- Keeps the parts on a gantry's wheel axle at their distance. Six per machine, 72 a year.
- It slides over a 30 mm bearing journal.
- In four places it stands between a wheel (bore 36 mm, edge chamfered 0.8 mm) and a ball bearing 30 x 55 x 13.
- In two places it stands between the same kind of bearing and a sprocket hub of 60 mm diameter and 30 mm bore. There it turns inside a 48 mm hole in the fixed bearing housing, which it may not touch.
- Both gaps are 14 mm.
- On the bearing side it may touch only the inner ring, whose face ends at 40 mm diameter.
- An M10 end screw can clamp the sprocket stack with about 25 kN.

Both gaps are 14 mm, so one ring can serve all six places if its two ends suit different neighbours.

The wide end is 44 mm across, which leaves 2 mm all round in the housing's 48 mm hole. With its 0.8 mm chamfer it still bears outside the wheel's chamfered 36 mm bore. The last 2 mm at the other end step down to 38 mm, which keeps the ring off everything but the bearing's inner race. The bore is 30.1 mm, so it slides over the journal by hand.

Under 25 kN the narrow end's face, 36.4 mm over 31.7 mm inside its chamfers, sees about 100 MPa. C45 takes that easily and its faces resist bruising. The ring is turned from bar, and chamfers at the bore help it on to the axle.

The model, in CadQuery:

```python
"""Axle spacer."""

import cadquery as cq

LEAD_IN = 0.8
TUBE = (100, 160, 8)  # box (w, h, wall)
WHEEL_WIDTH = 56
WHEEL_BEARING = (30, 55, 13)  # 6006-2RS
AXLE_SHOULDER = TUBE[0] / 2 - TUBE[2]
AXLE_COLLAR = (44, 38)  # against the wheel, and against the bearing's inner ring
SPACER_LENGTH = AXLE_SHOULDER - WHEEL_WIDTH / 2

result = (
    cq.Workplane("XY")
    .circle(AXLE_COLLAR[0] / 2)
    .extrude(SPACER_LENGTH - 2)
    .edges("%CIRCLE")
    .chamfer(LEAD_IN)
    .faces(">Z")
    .workplane()
    .circle(AXLE_COLLAR[1] / 2)
    .extrude(2)
    .faces(">Z")
    .edges()
    .chamfer(LEAD_IN)
    .faces(">Z")
    .workplane()
    .hole(WHEEL_BEARING[0] + 0.1)
    .edges(cq.selectors.RadiusNthSelector(0))
    .chamfer(LEAD_IN)
)
```
